Two jaws of a robot gripper swing in a 10 mm space; this part closes it from above and holds the upper ends of their pivots. Positions run from the gripper's rear face and centre line.

- Housing below: 99 × 48 mm.
- Robot's plate above: flat, covering the first 66 mm. Four M5 screws pass from it into the housing at x 26 and 58, y ±18.
- Two 4 mm dowels at x 42, y ±18, fixed in the housing, pass through.
- Pivot sleeves: 10 mm across, at x 91, y ±16, standing 1.5 mm above the housing's top face; an M5 cap screw clamps each through this part.
- Loads: about 385 N sideways at each sleeve; up to 350 N upward from each jaw, mostly at its outer edge, which rubs as it swings.
- Coolant splash; 400 a year.

The underside is a sliding face and the top a mounting face, so a flat milled plate of 6061, hard-anodised, does both jobs.

It is 5 mm thick. At each pivot a 2 mm counterbore from above and a 1.5 mm sleeve seat from below leave 1.5 mm between them, and the screw squeezes that web onto the sleeve. The screw heads stand 3 mm proud, which is harmless there because the plate ends 25 mm behind the pivots.

The sleeve seats and dowel holes are cut from the underside in one clamping with the outline, so that the pivots line up with those in the housing. The dowel holes are 4.03 mm, a slip fit, and let the cover lift off for service. They and the sleeve seats must be masked from the hard coat: a usual 0.05 mm coat, half of it growth on each wall, would close them by 0.05 mm, to 3.98 mm for a 4 mm dowel and 9.95 mm for a sleeve that measures 9.97 mm. Side load on a seat is small: 385 N on roughly 10 × 0.9 mm of full contact is 43 MPa. The upper edges are chamfered 0.7 mm.

CAD program (CadQuery, mm):

```python
"""Cover."""

import cadquery as cq

CLEARANCE = {2: 2.4, 3: 3.4, 4: 4.5, 5: 5.5}
DOWEL_SLIP = 4.03
LEAD_IN = 0.3
MOUNT_CBORE = 9.5
HOUSING_L = 99
HOUSING_W = 48
COVER_T = 5
COVER_EDGE = 0.7
MOUNT_X, MOUNT_Y = (26, 58), 18
PIVOT_X, PIVOT_Y, PIVOT_CBORE_DEPTH = 91, 16, 2
SLEEVE_SEAT = 10
SLEEVE_IN_COVER = 1.5
SIDES = (1, -1)
MOUNT_HOLES = [(x, s * MOUNT_Y) for x in MOUNT_X for s in SIDES]
MOUNT_DOWELS = [(sum(MOUNT_X) / 2, s * MOUNT_Y) for s in SIDES]
PIVOTS = [(PIVOT_X, s * PIVOT_Y) for s in SIDES]

cover = (
    cq.Workplane("XY", origin=(0, 0, -COVER_T))
    .box(HOUSING_L, HOUSING_W, COVER_T, centered=(False, True, False))
    .faces(">Z")
    .edges()
    .chamfer(COVER_EDGE)
)

# Dowel holes and sleeve seats, with a lead-in on the underside
cover = (
    cover.pushPoints(MOUNT_DOWELS)
    .circle(DOWEL_SLIP / 2)
    .cutThruAll()
    .pushPoints(PIVOTS)
    .circle(SLEEVE_SEAT / 2)
    .cutBlind(SLEEVE_IN_COVER)
    .faces("<Z")
    .edges("%CIRCLE")
    .chamfer(LEAD_IN)
)

# Screw holes from the top
cover = (
    cover.copyWorkplane(cq.Workplane("XY"))
    .pushPoints(MOUNT_HOLES)
    .hole(CLEARANCE[5])
    .pushPoints(PIVOTS)
    .cboreHole(CLEARANCE[5], MOUNT_CBORE, PIVOT_CBORE_DEPTH)
)

result = cover
```
